Rear half of a toy robot's torso, with a backpack. x left, y rear, z above floor, from the waist axis.

Front half: seam y 0; half widths 37.7 at z 58, 33.1 at 78, 30.1 at 86, 23 at 97. It has 1.4 mm deep rebates down the flanks and over the shoulders, and 5.2 mm screw bosses ending at y -11.5, (x, z) (±24.8, 66.3) and (±10.6, 92.3), for 2.6 × 10 screws.

Waist: the base's deck is at z 57.3. A 56.7 mm spigot carries a 62 mm plate, z 59.9–61.7, with a 2.2 mm rear notch; it takes 0.34 N m. Neck: an 11 mm post, its shoulder at z 103.2.

Shoulders, z 90.5: 10 mm stubs, borne at x 21.7–24.5, with 40-degree lugs above and below, radius 7.6, to stop at ±15 degrees; 15.4 mm collars outboard, and inboard the arms' levers, with 14.4 mm hubs at x 18.2–21.5. A hand, 39 mm forward along its arm, is pulled sideways with 90 N.

Two 11 mm nozzles, feet at y 34, x ±12, z 65.6, each with two 2.2 mm pegs at ±4 mm and a central screw.

100,000 a year.

The half is moulded in ABS with 1.9 mm walls and opens at the seam. Only the backpack's side wings need slides.

The hand pull is the hardest load. Over the 7 mm from the middle of the bearing wall to the end of the socket's bore, just behind its mouth, it becomes 90 × 39 / 7 = 500 N. The wall is therefore 2.8 mm thick and tied to the socket by a shelf. Pressure there is about 500 / (8.2 × 2.8) = 22 MPa, to be proved by a pull test. Notches of 70 degrees in the same wall leave the 40-degree lugs 15 degrees each way.

At the waist a 2 mm key enters the plate's notch and takes 0.34 N m / 30 mm = 11 N. A ledge 0.12 mm above the plate holds it down.

The four screws sit in deep wells from behind, so the chest shows none. Each well slips 1.2 mm over the front's boss and lines up the halves, and 1.2 mm lips close the seam between. The nozzles are screwed on from inside, against a 1.8 mm wall.

The part in CadQuery (millimetres):

```python
"""Torso back."""

import math
import cadquery as cq

WALL, THIN = 1.9, 1.5
DRAFT, LEAST_DRAFT = 0.7, 0.56  # degrees
PLAY = 0.15  # a side, between mouldings
CLEAR_D = 2.9
BOSS_D = 5.2
WELL_D = 5.5
WELL_WALL = 1.4
REGISTER = 1.2  # how far a boss enters its screw's well
LIP, LIP_PLAY = 1.2, 0.1  # at each seam the inner half of one wall stands so far into a rebate of the other
WAIST_PLATE_Z = 59.9
WAIST_PLATE = 1.8  # thickness
WAIST_OPENING_D = 57
WAIST_KEY = 2  # width
POST_D = 11
WAIST, SHOULDER_Z = 57.7, 90.5
SOCKET_D = 15.8
SOCKET_RING_D = 20.4
SOCKET_MOUTH = 30.6  # x
SOCKET_LEAN = 13  # degrees
SOCKET_LEAD = 0.7  # the chamfer of its mouth
BEARING_WALL = (21.7, 24.5)  # x
STUB_D = 10
ARM_STOP, ARM_LUG = 15, 40  # degrees that an arm can turn each way, and that each of its two stop lugs spans
LEVER_HUB_D = 14.4
FLANK_LINE = [(1.5, 72.8), (3, 72.5), (7.4, 71), (11.5, 68.4), (16, 63.7), (18.3, 60.6), (19.3, 59.2)]  # y, z
TORSO_SCREWS = [(24.8, 66.3, -10, -26), (-24.8, 66.3, -10, -26), (10.6, 92.3, -10, -27.5), (-10.6, 92.3, -10, -27.5)]
JET_X = 12  # one on each side
JET_Y = 34
JET_Z = 65.6
JET_D = 11
JET_SEAT = 1.8  # wall under its screw
JET_PEG_X = 4
JET_PEG_D = 2.2
FIN_ROWS = [(84.5, (27.7, 17.3), (25.6, 22.3)), (74.5, (30.4, 19), (28.6, 27)), (65.5, (31, 19.4), (29.6, 23.4))]  # z; x, y of its front and rear edge
SLOPE, LEAST_SLOPE = math.tan(math.radians(DRAFT)), math.tan(math.radians(LEAST_DRAFT))

BACK = (0, 1, 0)


def peg(root, tip, d, draft=DRAFT):
    """A round boss, pin or hole that is d across at its tip and grows toward its root."""
    root = cq.Vector(root)
    way = cq.Vector(tip) - root
    if not draft:
        return cq.Solid.makeCylinder(d / 2, way.Length, root, way)
    return cq.Solid.makeCone(d / 2 + way.Length * math.tan(math.radians(draft)), d / 2, way.Length, root, way)


def block(xs, ys, zs, draft=DRAFT):
    """A drafted rib or pocket along y, from its root to its tip; its sizes hold at the tip."""
    (x0, x1), (z0, z1) = sorted(xs), sorted(zs)
    root, tip = ys
    rims = []
    for y, g in ((root, abs(tip - root) * math.tan(math.radians(draft))), (tip, 0)):
        corners = [(x0 - g, y, z0 - g), (x0 - g, y, z1 + g), (x1 + g, y, z1 + g), (x1 + g, y, z0 - g)]
        rims.append(cq.Wire.makePolygon(corners, close=True))
    return cq.Solid.makeLoft(rims, True)


def about(middle, half):
    return middle - half, middle + half


def turned(profile, origin, way, radial=BACK):
    """A body of revolution about the way, from its (radius, height) corners."""
    plane = cq.Plane(origin, radial, cq.Vector(radial).cross(cq.Vector(way)))
    return cq.Workplane(plane).polyline(profile).close().revolve(360, (0, 0), (0, 1)).val()


def groove(skin, points, width, depth):
    """The cutter of a round-bottomed line that follows a skin and runs out at its ends; the points are cast on the skin along x."""
    face = next(f for f in skin.Faces() if f.geomType() != "PLANE")
    hits = []
    for x, y, z in points:
        ray = cq.Edge.makeLine(cq.Vector(x, y, z), cq.Vector(0, y, z))
        p = max(ray.intersect(skin).Vertices(), key=lambda v: abs(v.X)).Center()
        hits.append((p, face.normalAt(p)))
    sections = []
    for k, (p, normal) in enumerate(hits):
        side = (hits[min(k + 1, len(hits) - 1)][0] - hits[max(k - 1, 0)][0]).cross(normal).normalized() * (width * 0.75)
        bottom = p + normal * (-depth if 0 < k < len(hits) - 1 else 0.3)
        top = bottom + normal * (depth * 2.25)
        sections.append(cq.Wire.assembleEdges([
            cq.Edge.makeBezier([top - side, bottom * 2 - top, top + side]),
            cq.Edge.makeLine(top + side, top - side),
        ]))
    return cq.Solid.makeLoft(sections)


def well(x, z, seat, depth):
    """The body round a sunk screw: from its mouth, so far behind the head's seat, to a register for the boss that it meets."""
    return peg((x, seat + depth, z), (x, seat - THIN - REGISTER, z), WELL_D + 2 * WELL_WALL)


def well_bore(x, z, seat, depth):
    mouth, floor, top = WELL_D / 2 + depth * SLOPE, THIN, THIN + REGISTER + 0.5
    profile = [(0, -depth), (mouth, -depth), (WELL_D / 2, 0), (CLEAR_D / 2, 0),
               (CLEAR_D / 2, floor), (BOSS_D / 2 + 0.1, floor), (BOSS_D / 2 + 0.25, top), (0, top)]
    return turned(profile, (x, seat, z), (0, -1, 0), (1, 0, 0))


def level(z, half):
    """A symmetric arch in the plane z, from its left foot to its crown given as (x, y)."""
    return [(-x, y, z) for x, y in half] + [(x, y, z) for x, y in half[-2::-1]]


TORSO_FRONT_RIBS = [  # from below the waist to the neck
    level(24, [(21 - 3 * k, 5) for k in range(8)]),
    level(34, [(36, 5), (35.5, -2), (34, -10), (30.5, -18.5), (24.5, -25), (17, -28.5), (8.5, -30), (0, -30.5)]),
    level(47, [(39.2, 5), (38.8, -3), (37.5, -13), (33.8, -24), (27.2, -32.5), (18.5, -36.8), (9, -38.3), (0, -38.6)]),
    level(58, [(37.9, 5), (37.5, -3), (36.2, -13), (32.6, -24), (26.3, -32.2), (18, -36.5), (9, -38.2), (0, -38.6)]),
    level(68, [(35.9, 5), (35.5, -3), (34, -12.5), (30.3, -22), (24.3, -29.5), (17, -34.5), (8.7, -37.4), (0, -38.2)]),
    level(78, [(33.3, 5), (32.9, -3), (31, -11.5), (27, -19.5), (22, -26.3), (16, -32.3), (8.5, -36.4), (0, -37.7)]),
    level(86, [(30.3, 5), (29.9, -3), (27.7, -10.3), (24.5, -16.8), (21.3, -23.3), (15.5, -30.3), (8.3, -35.2), (0, -36.7)]),
    level(92, [(26.8, 5), (26.4, -3), (24.3, -9.3), (21.8, -15), (19.7, -21.3), (14.7, -28), (8, -32.8), (0, -34.3)]),
    level(97, [(23.2, 5), (22.8, -2.5), (21, -8.3), (18.8, -13), (16.5, -18), (12.7, -23.3), (7, -27.3), (0, -28.5)]),
    level(100, [(21, 5), (20.7, -2), (19.2, -6.8), (16.8, -10.7), (13.7, -14), (10, -16.7), (5.3, -18.5), (0, -19)]),
    level(102.2, [(19, 5), (18.7, -1), (17.5, -5), (15.2, -8.2), (12, -10.7), (8.5, -12.4), (4.5, -13.4), (0, -13.7)]),
    level(102.9, [(13, 5), (12.8, 1.5), (12, -1.5), (10.3, -3.8), (8, -5.5), (5.5, -6.6), (3, -7.2), (0, -7.4)]),
    level(103.2, [(7 - x, 5) for x in range(8)]),
]
TORSO_BACK_RIBS = [
    level(24, [(21 - 3 * k, -5) for k in range(8)]),
    level(34, [(36, -5), (35.5, 2), (33.5, 10), (30, 18), (24.5, 24), (17, 27.5), (8.5, 29), (0, 29.5)]),
    level(47, [(39.2, -5), (38.8, 3), (36.5, 12.5), (32.6, 22.5), (26.6, 30.5), (18.3, 35), (9, 37), (0, 37.4)]),
    level(58, [(37.9, -5), (37.5, 3), (35.3, 12.5), (31.4, 22), (25.7, 29.3), (17.7, 33.6), (9, 35.4), (0, 35.8)]),
    level(68, [(35.9, -5), (35.5, 3), (33, 11), (28.8, 18.5), (23.3, 24.7), (16.3, 28.8), (8.3, 30.8), (0, 31.3)]),
    level(78, [(33.3, -5), (32.9, 3), (30.3, 10), (26.3, 16.3), (21.3, 21.5), (15, 25.2), (7.7, 27), (0, 27.5)]),
    level(86, [(30.3, -5), (29.9, 3), (27.5, 9.2), (23.8, 14.5), (19.3, 18.8), (13.7, 22), (7, 23.6), (0, 24)]),
    level(92, [(26.8, -5), (26.4, 3), (24.3, 8.4), (21.2, 13), (17.3, 16.6), (12.3, 19.2), (6.4, 20.6), (0, 21)]),
    level(97, [(23.2, -5), (22.8, 2.5), (21.2, 7.3), (18.5, 11.2), (15, 14.3), (10.7, 16.4), (5.6, 17.6), (0, 18)]),
    level(100, [(21, -5), (20.7, 2), (19.2, 6.3), (16.8, 9.8), (13.5, 12.5), (9.6, 14.4), (5, 15.5), (0, 15.8)]),
    level(102.2, [(19, -5), (18.7, 1), (17.5, 5), (15.2, 8), (12, 10.3), (8.5, 11.8), (4.5, 12.7), (0, 13)]),
    level(102.9, [(13, -5), (12.8, -1.5), (12, 1.5), (10.3, 3.8), (8, 5.5), (5.5, 6.6), (3, 7.2), (0, 7.4)]),
    level(103.2, [(7 - x, -5) for x in range(8)]),
]
PACK_RIBS = [
    [(0, 6, 101.6), (0, 17, 101), (0, 27, 98), (0, 34.5, 90.5), (0, 39.8, 80),
     (0, 42, 73), (0, 39.8, 69), (0, 33, 64.3), (0, 21, 62.8), (0, 6, 62.3)],
    [(9, 6, 101.2), (9, 16.5, 100.5), (9, 26, 97.5), (10, 33.6, 90), (11, 39, 80),
     (11.5, 41.2, 73), (11.5, 39, 69), (12, 32.5, 64.3), (12, 21, 62.8), (12, 6, 62.3)],
    [(17, 6, 99.3), (16.7, 15.5, 98.6), (16.3, 24, 95.7), (17, 31.3, 89), (18.3, 36.8, 79.5),
     (19, 39, 73), (19.5, 36.8, 69.3), (21, 30.8, 64.7), (22.5, 21, 63.2), (23, 6, 62.7)],
    [(22.5, 6, 94), (22, 13.5, 93.3), (21.7, 20, 91), (22, 25.7, 86), (23, 30.3, 79),
     (23.7, 32, 74), (24.3, 30.5, 70.7), (25.7, 26.3, 67), (27.3, 18.5, 65.5), (28, 6, 65)],
    [(26.5, 6, 86), (26, 10, 85.5), (25.8, 13.7, 84.3), (26, 17, 81.7), (26.5, 19.5, 78),
     (27, 20.3, 75), (27.5, 19.5, 73), (28.2, 17, 71), (29, 12.5, 70), (29.4, 6, 69.6)],
    [(28 + k / 8, 6, 81 - k * 0.8) for k in range(10)],
]


def fair(rows):
    """Fills each row of a net in along a smooth curve that keeps close to its points, and turns the net."""
    filled = []
    for row in rows:
        row = [row[0], *(b + (b * 2 - a - c) / 6 for a, b, c in zip(row, row[1:], row[2:])), row[-1]]
        for _ in range(2):
            row = [row[0], *(p for a, b, c in zip(row, row[1:], row[2:]) for p in ((a + b) / 2, (a + b * 6 + c) / 8)),
                   (row[-2] + row[-1]) / 2, row[-1]]
        filled.append(row)
    return list(zip(*filled))


def dome(ribs, wall=0.0, ease=3):
    """The solid under a net of ribs; with wall, the room that lies so far inside it, its corners eased over so many points."""
    net = fair(fair([[cq.Vector(*p) for p in rib] for rib in ribs]))
    floor, rows, columns = net[0][0].y, len(net), len(net[0])

    def normal(i, j):
        i, j = min(max(i, ease), rows - ease - 1), min(max(j, 3), columns - 4)
        return (net[i + ease][j] - net[i - ease][j]).cross(net[i][j + 3] - net[i][j - 3]).normalized()

    if wall:
        inward = -math.copysign(wall, normal(rows // 2, columns // 2).y * (net[rows // 2][columns // 2].y - floor))
        moved = [[p + normal(i, j) * inward for j, p in enumerate(row)] for i, row in enumerate(net)]
    else:
        moved = net
    points = [[cq.Vector(p.x, floor, p.z) if i in (0, rows - 1) or j in (0, columns - 1) else p for j, p in enumerate(row)]
              for i, row in enumerate(moved)]
    skin = cq.Face.makeSplineApprox(points, tol=0.05, minDeg=3, maxDeg=3)
    base = cq.Face.makeFromWires(skin.outerWire())
    return cq.Solid.makeSolid(cq.Shell.makeShell([skin, base])).fix()


def both_sides(ribs):
    return [[(-x, y, z) for x, y, z in rib] for rib in ribs[:0:-1]] + ribs


def shoulder_ring(side):
    r, hole, lean = SOCKET_RING_D / 2, SOCKET_D / 2, math.radians(SOCKET_LEAN)
    return turned([(0, -SOCKET_LEAD), (hole - 0.3, -SOCKET_LEAD), (hole + SOCKET_LEAD, 0), (r - 0.8, -0.05), (r, -0.7),
                   (r + 0.6, -3), (r + 0.9, -11), (0, -11)],
                  (side * SOCKET_MOUTH, 0, SHOULDER_Z), (side * math.cos(lean), 0, math.sin(lean)))


def torso_span(wall=0.0):
    """One side of the seam, above the waist."""
    rise = 60 * LEAST_SLOPE
    return block(about(0, 80), (-2 if wall else 0, 60), (WAIST + wall + rise, 130), LEAST_DRAFT)


def torso_room(*more):
    """What is hollow in a half of the torso: it opens to both shoulders, past the walls that bear the arms."""
    inner, outer = BEARING_WALL
    shelf, r = SHOULDER_Z - SOCKET_D / 2 - 0.1, LEVER_HUB_D / 2 + 0.4
    room = dome(TORSO_BACK_RIBS, WALL).fuse(*more).clean()
    room = room.intersect(torso_span(WALL - 0.1)).clean()
    for side in (1, -1):
        room = room.fuse(turned([(0, 14), (r, 14), (r, inner + 1), (SOCKET_D / 2, inner + 1), (SOCKET_D / 2, 40), (0, 40)],
                                (0, 0, SHOULDER_Z), (side, 0, 0))).clean()
        room = room.cut(block((side * inner, side * outer), (32, -3), (shelf - 1, 110), LEAST_DRAFT)).clean()
        # a shelf ties it to the socket
        room = room.cut(block((side * inner, side * 40), (32, -3), (shelf - 1.6, shelf), LEAST_DRAFT)).clean()
    return room


def lugs(radius, xs, angle):
    """Two sectors about the x axis, one above it and one below."""
    sector = (cq.Workplane("XZ")
              .polyline([(xs[0], 2), (xs[1], 2), (xs[1], radius), (xs[0], radius)]).close()
              .revolve(angle, (0, 0), (1, 0)))
    return [sector.rotate((0, 0, 0), (1, 0, 0), middle - angle / 2) for middle in (0, 180)]


def torso_openings():
    """At each shoulder the stub's bearing, and two notches in the seam whose ends stop the arm; then neck and waist."""
    walls = [(s * (BEARING_WALL[0] - 0.3), s * (BEARING_WALL[1] + 0.3)) for s in (1, -1)]
    stubs = [peg((a, 0, SHOULDER_Z), (b, 0, SHOULDER_Z), STUB_D + 2 * PLAY, 0) for a, b in walls]
    notches = [notch.translate((0, 0, SHOULDER_Z)).val()
               for xs in walls for notch in lugs(SOCKET_D / 2 - 0.05, xs, ARM_LUG + 2 * ARM_STOP)]
    return [*stubs, *notches, peg((0, 0, 98), (0, 0, 110), POST_D + 2 * PLAY, 0),
            peg((0, 0, WAIST - 1), (0, 0, WAIST_PLATE_Z + 0.1), WAIST_OPENING_D, 0)]


def torso_lips():
    """The back's lips, down the flanks and over the shoulders."""
    skin = dome(TORSO_FRONT_RIBS, (WALL + LIP_PLAY) / 2)
    runs = [cq.Solid.makeBox(x1 - x0, LIP + 0.5, z1 - z0, cq.Vector(x0 if s > 0 else -x1, -LIP, z0))
            for s in (1, -1) for x0, x1, z0, z1 in ((26, 45, WAIST_PLATE_Z + 0.5, 78), (POST_D / 2 + 2, 19, 98, 110))]
    return [skin.intersect(run) for run in runs]


def fin(side):
    """A wing of two facets on the backpack's side."""
    rims = [cq.Wire.makePolygon([(side * x, y, z) for x, y in (front, rear, (21, rear[1] + 0.4), (21, front[1] - 0.4))], close=True)
            for z, front, rear in FIN_ROWS]
    return cq.Solid.makeLoft(rims, True)


jets, plate_top = [(s * JET_X, JET_Z) for s in (1, -1)], WAIST_PLATE_Z + WAIST_PLATE

room = torso_room(dome(both_sides(PACK_RIBS), WALL))
room = room.cut(*(peg((x, 50, z), (x, JET_Y - JET_SEAT, z), JET_D + 3.4) for x, z in jets)).clean()
room = room.fuse(*(peg((x, 10, z), (x, JET_Y - JET_SEAT, z), WELL_D + 1) for x, z in jets)).clean()
for x, z, *_ in TORSO_SCREWS:  # webs tie the wells to the wall
    if z > SHOULDER_Z:
        web = block(about(x, 3.8), (50, 14), (z, 110))
    else:
        web = block((x, 2 * x), (50, 14), about(z, 3.8))
    room = room.cut(web).clean()
# keys the waist plate
room = room.cut(block(about(0, WAIST_KEY / 2), (45, WAIST_OPENING_D / 2 + 0.35), (WAIST + 1, plate_top + 1), LEAST_DRAFT)).clean()
room = room.cut(block(about(0, WAIST_KEY / 2 + 2), (45, WAIST_OPENING_D / 2 - 1.5), (plate_top + 0.12, plate_top + 1.4), LEAST_DRAFT)).clean()

torso_skin = dome(TORSO_BACK_RIBS)
outside = torso_skin.fuse(dome(both_sides(PACK_RIBS)), shoulder_ring(1), shoulder_ring(-1)).clean()
outside = outside.fuse(fin(1), fin(-1), *(peg((x, 20, z), (x, JET_Y, z), JET_D + 0.3, 2) for x, z in jets)).clean()
outside = outside.intersect(torso_span()).clean()
outside = outside.fuse(*torso_lips()).clean()
outside = outside.cut(*(groove(torso_skin, [(s * 60, y, z) for y, z in FLANK_LINE], 0.8, 0.15) for s in (1, -1))).clean()

half = outside.cut(room.cut(*(well(x, z, seat, 55) for x, z, seat, _ in TORSO_SCREWS)).clean()).clean()
half = half.fuse(*(well(x, z, seat, 1 - seat) for x, z, seat, _ in TORSO_SCREWS)).clean()
half = half.cut(*torso_openings()).clean()
half = half.cut(*(well_bore(x, z, seat, 55) for x, z, seat, _ in TORSO_SCREWS)).clean()
half = half.cut(*(peg((x, 50, z), (x, JET_Y, z), JET_D + 0.3, 2) for x, z in jets)).clean()
half = half.cut(*(peg((x, JET_Y - 3, z), (x, JET_Y + 1, z), CLEAR_D, 0) for x, z in jets)).clean()
half = half.cut(*(peg((x + s * JET_PEG_X, JET_Y - 0.9, z), (x + s * JET_PEG_X, JET_Y + 1, z), JET_PEG_D + 0.1, 0)
                  for x, z in jets for s in (1, -1))).clean()

result = cq.Workplane(obj=half)
```
